- Floor of a lifting warehouse robot's chassis, 25 mm above dry concrete. Laden robot: 432 kg, on three pivots. 300 a year.
- x across, y lengthwise, from the lift axis.
- Skirts enclose 570×666, ends bowed R1,240; M5 from below at (±269,±232), (±43,±316).
- Must pass: wheels 160×46 at x±250, removed sideways then down; reducers 74×76 at (±185,0); motors 60 wide to y−197; casters sweeping 126 at (±185,248), (±100,−248).
- Pivot seats at (±185,160), (0,−248): M8 on 42×24, two 6 mm dowels 42 apart; the last turned 90°.
- Lift post: foot 118, M6 on R54 at 35/145/215/325°.
- Upright webs, tabs 36×12: (±133,−72), (±133,92), (±70,−104).
- M8 rods (±210,60), pulling up to 1.8 kN.
- M5 above: (±237,±104), (±267,±104), (±250,±288), (±277,±199), (±134,146), (±134,162).
- Speaker 56, M4 on 53×53: (−85,92). Key access 12: (93,21). Camera on axis, hanger 36×122.

Nearly everything stands on this plate, so I make it one 10 mm sheet of S355, laser-cut. The webs' tabs locate in slots and are welded. Threads, dowel holes and the post's register follow after welding, so distortion stays out of them.

Ten millimetres gives the M8 rods a full-depth thread. It also takes the 4.5 mm deep countersinks of the M8 seat screws, so no head hangs into the 25 mm floor clearance. The dowel holes are blind, 7.5 mm deep from above, so no dowel drops out.

The wheel openings run out to the side and leave 3.5 mm round the tyre's full outline, so a wheel slides off its hub and falls clear. The outline stays 0.5 mm inside the skirts. A register 1 mm deep centres the post. The underside's edges are chamfered 0.5 mm, because fitters reach under there.

CAD program (FreeCAD, mm):

```python
"""Base plate."""

import math
import FreeCAD as App
import Part
from FreeCAD import Vector

SIDES = (-1, 1)
CLEARANCE = {3: 3.4, 4: 4.5, 5: 5.5, 6: 6.6, 8: 9, 10: 11, 12: 13.5}
SINK = {4: 9, 5: 11.2, 6: 13.5, 8: 18}  # countersinks for ISO 10642
EDGE_BREAK = 0.5
SHEET = 2


def polar(radius, angle):
    return radius * math.cos(math.radians(angle)), radius * math.sin(math.radians(angle))


def corners(across, along, about=(0, 0)):
    return [(about[0] + i * across / 2, about[1] + j * along / 2) for i in SIDES for j in SIDES]


HALF_L = 343
BOW_R = 1250
BOW_Y = BOW_R - HALF_L  # centre of each bowed end, beyond the middle
SKIRT_W = 287
SKIRT_L = 335
SKIRT_R = 35
BRACKET_W = 30
BRACKET_HOLE = 16
BRACKET_Y = 232
BRACKET_ANGLE = 2
SHORT_PILLAR, LONG_PILLAR = (250, 288), (277, 199)
BASE_T = 10
WEB_X = 133
WEB_T = 12
WEB_Y = (-110, 130)
WEB_TAB, SIDE_TABS, CROSS_TABS = 36, (-72, 92), (-70, 70)
CROSS_WEB_Y = WEB_Y[0] + WEB_T / 2
WHEEL_D = 160
WHEEL_W = 46
TRACK = 500
WHEEL_PLAY = 3.5
ROCKER_X = 185
PIVOT_Y = 160
SPRING_X = 210
SPRING_Y = 60
SEAT_SCREWS = corners(42, 24)
SEAT_DOWELS, DOWEL_DEEP = [(-21, 0), (21, 0)], 7.5  # blind at both ends, so that no dowel can drop out
CASTER_Y = 248
BEAM_Y = -248
FRONT_CASTER_X = 100
CASTER_HOLE = 130
DRIVE_BOX, DRIVE_NECK = (74, 76, 78), 72  # wheel reducer; from its output to the motor's flange
DRIVE_PLAY = 3  # round each drive, where it dips into the base plate
GUARD_X = TRACK / 2 + 2
GUARD_SCREWS = corners(30, 208)
MOTOR_SQUARE = 60
HUB_SCREW_AT = 12
HUB_KEY_HOLE = 12  # in the base plate, under the set screw of the lift's motor
WHEEL_MOTOR_L = 125
MODULE = 2
PINION_TEETH = 24
LIFT_TEETH = 72
LIFT_PINION_AT = polar(MODULE * (PINION_TEETH + LIFT_TEETH) / 2, -15)
ANGLE_NECK = 58
POST_FOOT = 118
POST_SEAT = 1
POST_SCREWS = [polar(54, angle) for angle in (35, 145, 215, 325)]
RETAINER_SCREWS = corners(268, 16, (0, 154))
SPEAKER_AT, SPEAKER_HOLE, SPEAKER_SCREWS = (-85, 92), 56, corners(53, 53)
CAMERA_HOLE = 64
HANGER = (36, 122)


def upright_edges(shape):
    return [e for e in shape.Edges if e.BoundBox.ZLength > 1]


def outline(half_w, half_l, corner):
    """The robot's plan: straight sides, bowed ends, round corners."""
    plan = Part.makeBox(2 * half_w, 2 * BOW_R, BASE_T, Vector(-half_w, -BOW_R, 0))
    for end in SIDES:
        plan = plan.common(Part.makeCylinder(BOW_Y + half_l, BASE_T, Vector(0, end * BOW_Y, 0)))
    return plan.makeFillet(corner, upright_edges(plan))


def on_skirt(angle, proud=0):
    """The point on the near skirt at that angle round its bow."""
    x, y = polar(BOW_Y + SKIRT_L + proud, angle - 90)
    return x, BOW_Y + y


def placed(x, y, turn=0):
    return App.Placement(Vector(x, y, 0), App.Rotation(Vector(0, 0, 1), turn))


def spread(places, spots):
    """A place at each spot of a pattern, in each of the places."""
    points = [place.multVec(Vector(x, y, 0)) for place in places for x, y in spots]
    return [(point.x, point.y) for point in points]


ENDS = [placed(0, 0), placed(0, 0, 180)]
SEATS = [placed(-ROCKER_X, PIVOT_Y), placed(ROCKER_X, PIVOT_Y, 180), placed(0, BEAM_Y, -90)]  # each pin lies along its seat's x
CASTERS = [(side * x, y) for x, y in ((ROCKER_X, CASTER_Y), (FRONT_CASTER_X, BEAM_Y)) for side in SIDES]
EARS = [(side * ROCKER_X, 0) for side in SIDES]
SPRINGS = [(side * SPRING_X, SPRING_Y) for side in SIDES]
GUARDS = [placed(side * GUARD_X, 0) for side in SIDES]
BRACKET_SAG = (BRACKET_W / 2) ** 2 / (2 * BOW_R)
HALF_BRACKETS = [*(placed(side * (SKIRT_W - SHEET), -BRACKET_Y, side * 90) for side in SIDES),
                 *(placed(*on_skirt(side * BRACKET_ANGLE, -SHEET - BRACKET_SAG), side * BRACKET_ANGLE) for side in SIDES)]
BRACKETS = [end * place for end in ENDS for place in HALF_BRACKETS]  # each foot points along its y
SHORT_PILLARS, LONG_PILLARS = ([(side * x, end * y) for end in SIDES for side in SIDES] for x, y in (SHORT_PILLAR, LONG_PILLAR))
SEAT_HOLES, SEAT_DOWEL_HOLES = spread(SEATS, SEAT_SCREWS), spread(SEATS, SEAT_DOWELS)
SKIRT_HOLES = spread(BRACKETS, [(0, BRACKET_HOLE)])
BASE_M5 = spread(GUARDS, GUARD_SCREWS) + SHORT_PILLARS + LONG_PILLARS + RETAINER_SCREWS
BASE_M4 = spread([placed(*SPEAKER_AT)], SPEAKER_SCREWS)


def window(across, along, x, y, corner=0):
    """A cutter right through the plate, centred on x, y."""
    block = Part.makeBox(across, along, BASE_T + 2, Vector(x - across / 2, y - along / 2, -1))
    return block.makeFillet(corner, upright_edges(block)) if corner else block


def bore(diameter, x, y):
    """A round cutter right through the plate."""
    return Part.makeCylinder(diameter / 2, BASE_T + 2, Vector(x, y, -1))


def countersunk(radius, sink_radius, x, y):
    """A cutter for a hole with a 90 degree countersink from below."""
    deep = sink_radius - radius
    sink = Part.makeCone(sink_radius, radius, deep, Vector(x, y, 0))
    return sink.fuse(Part.makeCylinder(radius, BASE_T - deep, Vector(x, y, deep)))


def base_plate_blank():
    motor_tail = DRIVE_NECK + WHEEL_MOTOR_L + DRIVE_PLAY + 1
    plate = outline(SKIRT_W - SHEET - 0.5, SKIRT_L - SHEET - 0.5, SKIRT_R - SHEET)
    cutters = []
    for side in SIDES:  # open to the side, so that a wheel comes off its hub and out below
        cutters.append(window(2 * (WHEEL_W + WHEEL_PLAY), WHEEL_D + 2 * WHEEL_PLAY, side * (TRACK + WHEEL_W) / 2, 0, 6))
    for side in SIDES:  # under the reducers
        cutters.append(window(DRIVE_BOX[0] + 2 * (10 + DRIVE_PLAY), DRIVE_BOX[1] + 4 * DRIVE_PLAY, side * (ROCKER_X + 10), 0, 3))
    for x, y in EARS:  # under the motors
        cutters.append(window(MOTOR_SQUARE + 2 * DRIVE_PLAY, motor_tail, x, y - motor_tail / 2, 10))
    for x, y in CASTERS:
        cutters.append(bore(CASTER_HOLE, x, y))
    cutters.append(bore(SPEAKER_HOLE, *SPEAKER_AT))
    cutters.append(bore(HUB_KEY_HOLE, LIFT_PINION_AT[0], LIFT_PINION_AT[1] + ANGLE_NECK - HUB_SCREW_AT))
    cutters.append(bore(CAMERA_HOLE, 0, 0))  # the floor camera looks through here, and comes out this way
    cutters.append(window(HANGER[0] + 4, HANGER[1] + 6, 0, 0, 3))
    for side in SIDES:
        for y in SIDE_TABS:
            cutters.append(window(WEB_T + 0.6, WEB_TAB + 0.6, side * WEB_X, y))
    for x in CROSS_TABS:
        cutters.append(window(WEB_TAB + 0.6, WEB_T + 0.6, x, CROSS_WEB_Y))
    return plate.cut(cutters).removeSplitter().Solids[0]


plate = base_plate_blank()
plate = plate.makeChamfer(EDGE_BREAK, [e for e in plate.Edges if e.CenterOfMass.z < 0.01])

holes = []
for d, spots in ((8, SPRINGS), (5, BASE_M5), (4, BASE_M4)):
    holes += [countersunk(d / 2, d / 2 + EDGE_BREAK, x, y) for x, y in spots]
for x, y in SEAT_DOWEL_HOLES:
    holes.append(Part.makeCylinder(3, DOWEL_DEEP, Vector(x, y, BASE_T - DOWEL_DEEP)))
for size, spots in ((8, SEAT_HOLES), (6, POST_SCREWS), (5, SKIRT_HOLES)):  # screwed from below
    holes += [countersunk(CLEARANCE[size] / 2, SINK[size] / 2, x, y) for x, y in spots]
plate = plate.cut(holes)

# the post's register
plate = plate.cut(Part.makeCylinder(POST_FOOT / 2, POST_SEAT, Vector(0, 0, BASE_T - POST_SEAT)))

result = plate.removeSplitter()
Part.show(result)
```
